One side of a robot's track carriage needs a plate that ties its two roller hangers to the deck and carries the arm that tows the energy chain.

Take the deck's underside and the carriage's middle as datum. The hangers are steel plates, 38 mm thick, whose facing edges stand 265 mm either side of the middle and run 250 mm down. Between them, the rail's top lies 130 mm below the deck; its edge is 2 mm inside the hangers' inner faces.

The towing arm ends in a flange with four M12 bolts, 140 mm apart along the track and 70 mm in height, centred 130 mm right of the middle and 65 mm down. Allow 500 N in any direction, 345 mm out from the plate. Users also want a place to bolt on small accessories. The carriage is a painted weldment. 150 a year.

Everything round this part is welded steel, so I cut it by laser from 20 mm S355 and weld it in.

It fills the 530 mm between the hangers and hangs 130 mm down, which ends level with the rail's top. At each hanger a gusset runs 100 mm further, tapering from 35 to 12 mm wide. The seam on each hanger is then 230 mm long instead of 130, and the hangers are tied closer to their rollers.

The towing arm's 500 N at 345 mm makes 173 Nm. If the force is upright, it acts on bolts only 70 mm apart and pulls 2.5 kN a pair, so M12 is ample. The 20 mm plate gives full threads without nuts behind it, where nobody could hold them. They are tapped after welding, so that heat can't shift them.

Three M10 threads, 42 mm apart on the other half, take accessories.

The part in build123d (millimetres):

```python
"""Driver skirt. Z counts from the floor, so the deck's underside is at 445; x counts from the carriage's middle and y from the track's, so the plate's outer face is at y = -335."""

from typing import NamedTuple
from build123d import *

class Holes(NamedTuple):
    """Like holes in one face. Spots are (y, z) on an X face, (x, z) on a Y face and (x, y) on a Z face."""
    out: str
    level: float
    spots: list
    d: float
    depth: float
    kind: str = "through"  # or blind, tap, tap through, ream, ream through
    sink: tuple = (0, 0)  # counterbore: diameter, depth


def grid(us, vs):
    return [(u, v) for u in us for v in vs]


def row(pitch, count, middle=0.0):
    return [middle + pitch * (k - (count - 1) / 2) for k in range(count)]


PITCH = {3: 0.5, 4: 0.7, 5: 0.8, 6: 1, 8: 1.25, 10: 1.5, 12: 1.75, 16: 2, 20: 2.5, 24: 3}  # ISO 261
CLEAR = {3: 3.4, 4: 4.5, 5: 5.5, 6: 6.6, 8: 9, 10: 11, 12: 13.5, 16: 17.5, 20: 22}  # ISO 273, medium
DECK_Z = (445, 490)
GUIDE_X = 320
HANGER_W = 110
SKIRT_Y, SKIRT_FOOT, SKIRT_GUSSET = (315, 335), 315, (35, 100)  # a gusset runs down each hanger
SKIRT_TAPS = Holes("-Y", -SKIRT_Y[1], grid(row(42, 3, -162), [390]), 10, 20, "tap through")  # for accessories
DRIVER_X = 130
DRIVER_PATH = [(-347, 360), (-575, 360), (-575, 467), (-830, 467)]
DRIVER_FLANGE_Z = 380
DRIVER_HOLES = Holes("-Y", DRIVER_PATH[0][0], grid(row(140, 2, DRIVER_X), row(70, 2, DRIVER_FLANGE_Z)), CLEAR[12], 12)
DRIVER_TAPS = Holes("-Y", -SKIRT_Y[1], DRIVER_HOLES.spots, 12, 20, "tap through")
AXES = {"X": Vector(1, 0, 0), "Y": Vector(0, 1, 0), "Z": Vector(0, 0, 1)}
CUT = Mode.SUBTRACT


def way(out):
    return AXES[out[1]] * (1 if out[0] == "+" else -1)


def point(axis, level, spot=(0, 0)):
    return Vector({"X": (level, *spot), "Y": (spot[0], level, spot[1]), "Z": (*spot, level)}[axis[-1]])


def across(axis, level):
    return {"X": Plane.YZ.offset(level), "Y": Plane.XZ.offset(-level), "Z": Plane.XY.offset(level)}[axis]


def outline(corners):
    """A sketch through corners (u, v) or (u, v, radius)."""
    if sum(a[0] * b[1] - a[1] * b[0] for a, b in zip(corners, [*corners[1:], corners[0]])) < 0:
        corners = corners[::-1]
    with BuildSketch(mode=Mode.PRIVATE) as s:
        Polygon(*[c[:2] for c in corners], align=None)
        for c in corners:
            if len(c) > 2:
                fillet(s.vertices().sort_by_distance((*c[:2], 0))[0], c[2])
    return s.sketch


def pad(axis, sketch, a, b, mode=Mode.ADD):
    """Extrudes a sketch along an axis from level a to level b."""
    return extrude(across(axis, min(a, b)) * sketch, amount=abs(b - a), dir=AXES[axis], mode=mode)


def turned(axis, profile, at=(0, 0), mode=Mode.ADD, ring=False):
    """Revolves (diameter, level[, radius]) corners about an axis; unless it is a ring, both ends close on the axis."""
    corners = [(c[0] / 2, *c[1:]) for c in profile] + ([] if ring else [(0, profile[-1][1]), (0, profile[0][1])])
    radial = AXES["Z" if axis != "Z" else "X"]
    plane = Plane(point(axis, 0, at), x_dir=radial, z_dir=radial.cross(AXES[axis]))
    return revolve(plane * outline(corners), Axis(plane.origin, AXES[axis]), mode=mode)


def stepped(steps):
    """The profile of (diameter, from, to) steps."""
    return [(d, level) for d, a, b in steps for level in (a, b)]


def drill(*patterns):
    """Threads are plain at their major diameter; a blind one is drilled three pitches deeper."""
    tools = []
    for h in patterns:
        steps = [(h.sink[0], 0, -h.sink[1])] * bool(h.sink[1]) + [(h.d, -h.sink[1], -h.depth)]
        if h.kind == "tap":
            steps.append((h.d - PITCH[h.d], -h.depth, -h.depth - 3 * PITCH[h.d]))
        if h.kind == "ream":
            steps.append((h.d - 0.2, -h.depth, -h.depth - 1))
        tool = turned("Z", stepped(steps), mode=Mode.PRIVATE)
        tools += [Plane(point(h.out, h.level, spot), z_dir=way(h.out)).location * tool for spot in h.spots]
    add(tools, mode=CUT)


def make_skirt(*holes):
    half, (wide, deep) = GUIDE_X - HANGER_W / 2, SKIRT_GUSSET
    side = [(half - wide, SKIRT_FOOT, 15), (half - 12, SKIRT_FOOT - deep), (half, SKIRT_FOOT - deep), (half, DECK_Z[0])]
    with BuildPart() as p:
        pad("Y", outline(side + [(-x, z, *r) for x, z, *r in side[::-1]]), -SKIRT_Y[1], -SKIRT_Y[0])
        if holes:
            drill(*holes)
    return p.part


result = make_skirt(DRIVER_TAPS, SKIRT_TAPS)
```
